A potentiometer has to follow each axis of a camera head, driven from the axis's worm wheel. It only has to tell which 4.5 degree step the axis is in; another sensor does the fine reading.

The wheel has 80 teeth, normal module 1.25, 20 degree pressure angle, right-hand helix of 3.58 degrees. Its rim is 11 mm wide with a radius of 52.3, and its teeth are hollowed to 11.6 mm radius to wrap the worm. The axis can turn 353 degrees; the potentiometer has five turns.

The potentiometer's shaft is 6.35 mm and round, parallel to the axis, at whatever distance you need. Its fixed bush ends 2.1 mm above the wheel's mid-plane and the shaft runs on to 10.5 below. Drag is about 0.5 N at the teeth. Greased, enclosed, 160 a year.

Five turns set a lower limit on the tooth count. With 17 teeth the pinion makes 353 / 360 × 80 / 17 = 4.6 turns; 15 would need 5.2 and break the potentiometer. The shafts then stand 60.7 mm apart.

The load is tiny, so acetal does: it runs quietly on bronze and doesn't wear the wheel. The blank is turned, then hobbed left-handed to match the wheel on a parallel shaft.

The teeth are only 3 mm wide and run at the wheel's mid-plane. There the hollow rises just 0.1 mm; a wider pinion would ride up on its edges. Teeth thinned by 0.25 mm take that up. The slack comes to about 0.3 degree of the axis, far inside a 4.5 degree step.

The bush leaves no room above, so the hub lies below the teeth, 8 mm long. At 14 mm across it clears the wheel's rim by 1.4 mm and still has 3.8 mm of wall for an M3 set screw.

CAD program (FreeCAD, mm):

```python
"""Sensor pinion. z = 0 is the lower end of its hub; the wheel's mid-plane lies at z = 9.5."""

import math
import FreeCAD as App
import Part
from FreeCAD import Vector

MODULE = 1.25
PINION_TEETH = 17
WORM_D = 20
PINION_BACKLASH = 0.25
PINION_FACE, PINION_HUB = 3, (14, 8)  # it runs in the middle of the wheel's throat
POT_SHAFT = 6.35
LEAD_ANGLE = math.degrees(math.asin(MODULE / WORM_D))
FACE_MODULE = MODULE / math.cos(math.radians(LEAD_ANGLE))


def polar(r, angle):
    return r * math.cos(math.radians(angle)), r * math.sin(math.radians(angle))


def tooth_ring(teeth, backlash, z, turn, shift=0.0):
    """A gear's section at one level, with a tooth at +x before it is turned; shift moves the cutting rack outward."""
    pitch, angle = FACE_MODULE * teeth / 2, math.radians(20)
    base, root, tip = pitch * math.cos(angle), pitch - 1.25 * MODULE + shift, pitch + MODULE + shift
    involute = lambda a: math.tan(a) - a
    half = lambda r: math.degrees((math.pi * FACE_MODULE / 2 + 2 * shift * math.tan(angle) - backlash) / (2 * pitch) + involute(angle) - involute(math.acos(min(base / r, 1))))
    start, edges = max(base, root), []
    for k in range(teeth):
        mid = turn + 360 * k / teeth
        at = lambda r, side, mid=mid: Vector(*polar(r, mid + side * half(r)), z)
        flank = (start, (start + tip) / 2, tip)
        edges += [
            Part.Arc(*[at(r, -1) for r in flank]).toShape(),
            Part.LineSegment(at(tip, -1), at(tip, 1)).toShape(),
            Part.Arc(*[at(r, 1) for r in flank[::-1]]).toShape(),
        ]
        floor = [at(start, 1), at(root, 1), at(root, -1, mid + 360 / teeth), at(start, -1, mid + 360 / teeth)]
        floor = floor if start > root else floor[1:3]
        edges += [Part.LineSegment(a, b).toShape() for a, b in zip(floor, floor[1:])]
    return Part.Wire(edges)


def helix_turn(teeth, rise):
    return math.degrees(rise * math.tan(math.radians(LEAD_ANGLE)) / (FACE_MODULE * teeth / 2))


hub, length = PINION_HUB
rings = [tooth_ring(PINION_TEETH, PINION_BACKLASH, length + z, helix_turn(PINION_TEETH, PINION_FACE / 2 - z)) for z in (0, PINION_FACE)]
pinion = Part.makeLoft(rings, True, True)
pinion = pinion.fuse(Part.makeCylinder(hub / 2, length)).removeSplitter()
pinion = pinion.cut(Part.makeCylinder(POT_SHAFT / 2 + 0.01, length + PINION_FACE))
pinion = pinion.cut(Part.makeCylinder(3 / 2, hub / 2 + 1, Vector(0, 0, length / 2), Vector(1, 0, 0)))

result = pinion
Part.show(result)
```
